Three motor leads lie along the top of each quadcopter arm, where a propeller fragment or a branch can catch them. Cover them between 44 and 96 mm from the craft's centre.

Datum: arm's top face, on its centreline. The leads are 1.8 mm thick, side by side at a pitch of 2 mm, with their tops at 2.3 mm. The arm is 12.4 mm wide, and windows up to 7.6 mm wide run down its middle, so only the edges offer a surface. No holes may be added to the arm. The pilot has to be able to take the cover off by hand when an arm is replaced.

Nothing loads it but knocks. It must insulate, weigh little and cost almost nothing: the product needs four, 20,000 a year.

The leads run straight, so the section can stay constant and the piece can be sawn from an extruded PVC profile. At 52 mm each, a year takes about 1,040 m of it, and no mould is needed.

The section is an open channel, 10 mm wide at the foot, 8 mm at the top and 3.4 mm high, with a top of 0.9 mm and sides of about 1.1 mm. Inside it is 2.5 mm high, 0.2 mm above the leads. The sloping sides clear the outer leads by about half a millimetre and turn a branch aside.

Its two feet run from 3.9 to 5 mm off the centreline. They stand on metal just outside the 7.6 mm windows and inside the arm's edge. Double-sided tape under the feet holds the channel and lets it be peeled off. Two shallow grooves run along the top and leave 0.65 mm under them.

The model, in CadQuery:

```python
"""Lead channel. The channel over the three motor leads, along x from its inner end, which lies 44 mm from the craft's centre; z = 0 is the arm's top face."""

import cadquery as cq

DUCT_FROM, DUCT_TO, DUCT_W, DUCT_TOP_W, DUCT_H, DUCT_WALL, DUCT_FLUTE = 44, 96, 10, 8, 3.4, 0.9, 0.25
LEAD_PITCH = 2


def both_sides(half):
    """The corners of the half at x >= 0, and their mirror images."""
    return [*half, *[(-x, y) for x, y in reversed(half) if x]]


DUCT = [(DUCT_W / 2, 0), (DUCT_TOP_W / 2, DUCT_H)]
DUCT_SECTION = both_sides([*[(x - DUCT_WALL - 0.2 * (z == 0), z - DUCT_WALL * (z > 0)) for x, z in reversed(DUCT)], *DUCT,
                           (LEAD_PITCH / 2 + 0.5, DUCT_H), (LEAD_PITCH / 2, DUCT_H - DUCT_FLUTE), (LEAD_PITCH / 2 - 0.5, DUCT_H)])

duct = cq.Workplane("YZ").polyline(DUCT_SECTION).close().extrude(DUCT_TO - DUCT_FROM)

result = duct
```
